Under a spraying drone's tail hangs a 24 GHz radar that watches the ground and the way behind, and it needs a cover that the beam passes through. The radar board stands square to a round metal base, 100 mm across. Measured from the face where the cover lands, the board is 76 mm wide, 14 mm deep and 68 mm high, centred. Inside the cover's edge the base has a spigot 94.9 mm across and 10 mm high, with three M3 threads at 120 degrees, 5 mm above the landing face. Sun, rain, stones from the landing gear and spray all reach it. 20,000 are needed each year.

Metal would block the beam, so the cover is plastic, and ASA because it stands sunlight without paint. It is a plain cup, 100 mm across at the foot and 84 mm high, with an even 2.2 mm wall, so the beam meets the same thickness all round. The loss through it is to be measured. Inside, about 14 mm stays free above the board. The sides taper by 1 degree to leave the mould, and the closed end is rounded to 7 mm, which sheds water and takes knocks better than a sharp edge. The foot slips over the spigot, and three 3.4 mm holes near the rim take M3 screws from the side. They point inward in three directions, which would need three slides, so they are drilled after moulding. Dry, the foot would let spray in to the board: it stands 0.35 mm clear of the spigot all round, and screws from the side do not press it onto the base. So the cover is fitted in silicone, of the neutral-cure kind, because the acid kind can corrode the base. An unbroken bead goes into the corner between the spigot and the landing face before the cover is slipped on, and a ring of it under each of the three screw heads. It cures for a day before it meets spray. The price is that the cover no longer comes off by its screws alone: to reach the board, the silicone has to be cut, and a fresh bead laid on clean faces afterwards.

The part in CadQuery (millimetres):

```python
"""Rear radome. Z = 0 is the underside of the radar's base; the cover's foot lands 12 above it, and the closed end is up.
Silicone seals the foot and the screw heads when the cover is fitted."""

import math
import cadquery as cq

DRAFT = 1
CLEAR = {3: 3.4, 4: 4.5, 5: 5.5, 6: 6.6}  # ISO 273 medium clearance holes
RADAR_D = 100
RADAR_BASE = 12
RADAR_SCREW_Z = 17
RADOME = {"front": 130, "rear": 84}


def tan(angle):
    return math.tan(math.radians(angle))


def radome_holes():
    """Clearance holes round the radome's foot, square to its drafted wall."""
    radius = RADAR_D / 2 - (RADAR_SCREW_Z - RADAR_BASE) * tan(DRAFT)
    inward = (-math.cos(math.radians(DRAFT)), 0, -math.sin(math.radians(DRAFT)))
    cutter = (
        cq.Workplane(cq.Plane(origin=(radius, 0, RADAR_SCREW_Z), xDir=(0, 1, 0), normal=inward))
        .workplane(offset=-0.5)
        .circle(CLEAR[3] / 2)
        .extrude(3.5)
    )
    return [cutter.rotate((0, 0, 0), (0, 0, 1), 60 + 120 * k) for k in range(3)]


end = "rear"

top = RADAR_BASE + RADOME[end]
part = (
    cq.Workplane("XZ")
    .polyline([
        (0, RADAR_BASE),
        (RADAR_D / 2, RADAR_BASE),
        (RADAR_D / 2 - RADOME[end] * tan(DRAFT), top),
        (0, top),
    ])
    .close()
    .revolve(360, (0, 0), (0, 1))
    .edges(">Z")
    .fillet(7)
    .faces("<Z")
    .shell(-2.2)
)
for cutter in radome_holes():
    part = part.cut(cutter)

result = part
```
